A navigation lidar stands nearly 2 m up on a driverless truck, inside a small cage. This part is the base that joins cage, lidar and truck. All positions are from its centre.

- Below: two spacer bars, 19 high and 28 wide, at x = ±62, with 6.6 holes through them at y = ±12 and ±36. Under them, the truck's bracket has M6 threads at (±62, ±36).
- Cage posts: round, 14.3 across, standing at (±106, ±41), each with an M6 thread in its lower end.
- Lidar: its carrier stands on four M5 levelling screws at (±62, ±12), which must hold their height.
- An M4 eye screw fits from below at (32, −45).
- The lidar weighs 0.83 kg; the empty truck brakes at up to 3 m/s².
- Keep weight down at this height.

One a truck, 300 trucks a year.

Loads are tiny here, about 2.5 N from the lidar in braking. What counts is that the screws have enough thread and the lidar doesn't tilt. A flat plate of 6.35 mm 6061-T6 gives M5 one and a quarter diameters of thread, so the levelling screws work directly in the plate. The thread alone wouldn't stop them turning as the truck shakes, so each gets a lock nut, tightened down on the plate's top. It weighs 0.42 kg; steel of the same size would be 1.23 kg.

It measures 236 × 106, which leaves 12 mm from each post's centre to the edge, 5 more than the post's radius. The posts are screwed from below through 6.6 holes, and the heads fit in the 19 mm that the spacer bars leave. Four more 6.6 holes take the screws to the truck. The eye has its own M4 thread.

Laser cutting makes the outline and the eight 6.6 holes in one go. The program draws the threaded holes at the threads' full 5 and 4 mm; the laser must leave these out, and they are drilled 4.2 for M5 and 3.3 for M4, then tapped. The edges are tumbled and the plate is anodised.

The part in build123d (millimetres):

```python
"""Cage floor."""

from build123d import *

PLATE_6 = 6.35
CLEAR = {3: 3.4, 4: 4.5, 5: 5.5, 6: 6.6, 8: 9, 10: 11, 12: 13.5}  # ISO 273 medium
CAGE_EYE = (32, -45)
CAGE_POSTS = [(x, y) for x in (-106, 106) for y in (-41, 41)]
CAGE_FEET = [(x, y) for x in (-62, 62) for y in (-36, 36)]
LEVEL_SCREWS = [(x, y) for x in (-62, 62) for y in (-12, 12)]


def outline(points):
    """A closed sketch; a point's third number is its corner radius."""
    if sum(a[0] * b[1] - b[0] * a[1] for a, b in zip(points, points[1:] + points[:1])) < 0:
        points = points[::-1]
    with BuildSketch() as shape:
        Polygon(*[p[:2] for p in points], align=None)
        for x, y, radius in (p for p in points if len(p) == 3 and p[2]):
            fillet(shape.vertices().sort_by_distance((x, y, 0))[0], radius)
    return shape.sketch


def oblong(x0, x1, y0, y1, radius=0):
    return outline([(x0, y0, radius), (x1, y0, radius), (x1, y1, radius), (x0, y1, radius)])


def holes(diameter, points):
    with Locations(*points):
        Hole(diameter / 2)


with BuildPart() as plate:
    extrude(oblong(-118, 118, -53, 53, 8), PLATE_6)
    holes(CLEAR[6], CAGE_POSTS + CAGE_FEET)
    holes(5, LEVEL_SCREWS)
    holes(4, [CAGE_EYE])

result = plate.part
```
